A pool cleaner hangs from a swinging U handle. This hub joins the right arm to the hull.

Datum: the pivot axis at the machine's mid-plane, with y outward, x along the arm and z up. The hull's spigot is 22 mm across, 22.4 at its root. It runs from a flat ring at y = 167.5 to its end at y = 188.6, where a fixed washer, 28 mm across, retains the hub. A fixed cap's skirt and legs, up to 31 mm across, reach in to y = 187, and its plate lies at y = 195.5.

The arm lies between y = 169 and 193 and begins 22.8 mm from the axis. It clamps the hub between seats at z = -19.5 and -12.5, with a 3.5 mm screw at x = 36, y = 181.

Lifting pulls with 75 N, on a line from the axis to x = 195, z = -34. It turns slowly by hand in sandy, chlorinated water. Make 20,000 a year.

The hub is a plain bearing, an arm root and a visible disc in one, so it is moulded in ASA.

The bore is 22.7 mm at its outer end and slightly wider inward, which follows the spigot's taper and leaves sand some room. The hub stands 0.5 mm from the ring and 0.5 mm from the washer, so it cannot be clamped tight. A 32 mm well clears the cap's skirt.

A tongue about 7 mm thick and 16 mm wide reaches to x = 43 and fills the gap between the arm's seats. The line of pull passes about 13 mm above its root: 75 N x 13 mm = 1 N m, or about 8 MPa. A small haunch strengthens that corner, and two of the four ribs inside the rim back it up.

The tongue is grooved from both sides to avoid sink marks, and a core 6 mm wide stays round the screw. The outer ring and bearing sleeve are kept near 2 mm thick, and the web at 2.5 mm, for the same reason.

The part in CadQuery (millimetres):

```python
"""Right hub."""

import math
import cadquery as cq

HUB_R = 22.5
HUB_IN = 168
HUB_OUT = 195
HUB_WEB = 184
HUB_PLAY = 0.5
SPIGOT_D = 22
SPIGOT_END = 188.6
CAP_BORE = 32
ARM_IN = 169
ARM_OUT = 193
ROOT_SCREW = (36, 181)
TONGUE_X = 27
TONGUE_Z = -19.5
TONGUE_L = 32
TONGUE_T = 7
DRAFT = 1.0
HUB_RIBS = (36, 58, 170, 290)
CLEAR = 3.9


def tan(degrees):
    return math.tan(math.radians(degrees))


def side_plane(y):
    """A workplane at y on which x and z read as in the product; its normal is -y."""
    return cq.Workplane("XZ", origin=(0, y, 0))


def pad(tip, root, w, h, r=0, draft=DRAFT):
    """A rib, pad or pocket: w (along x) by h at its tip, corners r, and wider toward its root by the draft."""
    way = cq.Vector(*tip) - cq.Vector(*root)
    grow = way.Length * tan(draft)
    outline = cq.Sketch().rect(w + 2 * grow, h + 2 * grow)
    if r:
        outline = outline.vertices().fillet(r + grow).reset()
    plane = cq.Plane(origin=root, xDir=(1, 0, 0), normal=way.toTuple())
    return cq.Workplane(plane).placeSketch(outline).extrude(way.Length, taper=draft)


def tongue_hole():
    length = TONGUE_T + 1
    return cq.Workplane(obj=cq.Solid.makeCone(
        CLEAR / 2 + length * tan(0.5), CLEAR / 2, length,
        pnt=cq.Vector(*ROOT_SCREW, TONGUE_Z - 0.5), dir=cq.Vector(0, 0, 1)))


def tongue_groove(floor, mouth, end=TONGUE_X + TONGUE_L):
    root, z = HUB_R - 5.3, TONGUE_Z + TONGUE_T / 2
    return pad(((root + end) / 2, floor, z), ((root + end) / 2, mouth, z), end - root, 2, 0.8)


r, well, part = SPIGOT_D / 2 + 0.35, CAP_BORE / 2, ARM_IN + 4

# half section, as (radius, length along the axis)
hub = (
    cq.Workplane("XY")
    .polyline([
        (HUB_R - 2.1, HUB_IN), (HUB_R - 0.1, HUB_IN), (HUB_R, part), (HUB_R - 0.4, HUB_OUT),
        (well + 0.1, HUB_OUT), (well, HUB_WEB + 2.5), (r + 1.7, HUB_WEB + 2.5),
        (r + 1.6, SPIGOT_END - HUB_PLAY), (r, SPIGOT_END - HUB_PLAY), (r + 0.17, HUB_IN + 0.5),
        (r + 0.6, HUB_IN), (r + 2, HUB_IN), (r + 2.2, HUB_WEB), (well + 1.9, HUB_WEB),
        (well + 2.1, HUB_OUT - 2.2), (HUB_R - 2.5, HUB_OUT - 2.2),
    ])
    .close()
    .revolve(360, (0, 0, 0), (0, 1, 0))
    .faces(">Y").edges(cq.selectors.RadiusNthSelector(-1)).fillet(1.8)
)

# two of the ribs back the tongue
rib = pad((well + 1, HUB_IN + 0.5, 0), (well + 1, HUB_OUT - 1.8, 0), 8, 1.2, draft=0.5).cut(
    side_plane(HUB_WEB + 1).circle(CAP_BORE / 2 + 1).extrude(-(HUB_OUT - HUB_WEB - 1))
)
for a in HUB_RIBS:
    hub = hub.union(rib.rotate((0, 0, 0), (0, 1, 0), a))

tongue = pad(
    (TONGUE_X, ARM_OUT - 4, TONGUE_Z + TONGUE_T / 2), (TONGUE_X, part, TONGUE_Z + TONGUE_T / 2),
    TONGUE_L, TONGUE_T - 0.3, draft=0.5,
)
top = TONGUE_Z + TONGUE_T - 0.5  # a haunch at its root, and grooves that core it out
haunch = (
    side_plane(part)
    .polyline([(HUB_R - 5, top), (HUB_R - 0.5, top), (HUB_R - 3.2, top + 2.6)])
    .close()
    .extrude(-(ARM_OUT - 6 - part))
)
tongue = (
    tongue.union(haunch)
    .cut(side_plane(HUB_IN).circle(HUB_R - 1).extrude(-(HUB_OUT - HUB_IN)))
    .cut(tongue_hole())
    .cut(tongue_groove(ROOT_SCREW[1] - 3, HUB_IN))
    .cut(tongue_groove(ROOT_SCREW[1] + 3, ARM_OUT))
    .cut(tongue_groove(ROOT_SCREW[1], ARM_OUT, ROOT_SCREW[0] - 4.5))
)

result = hub.union(tongue)
```
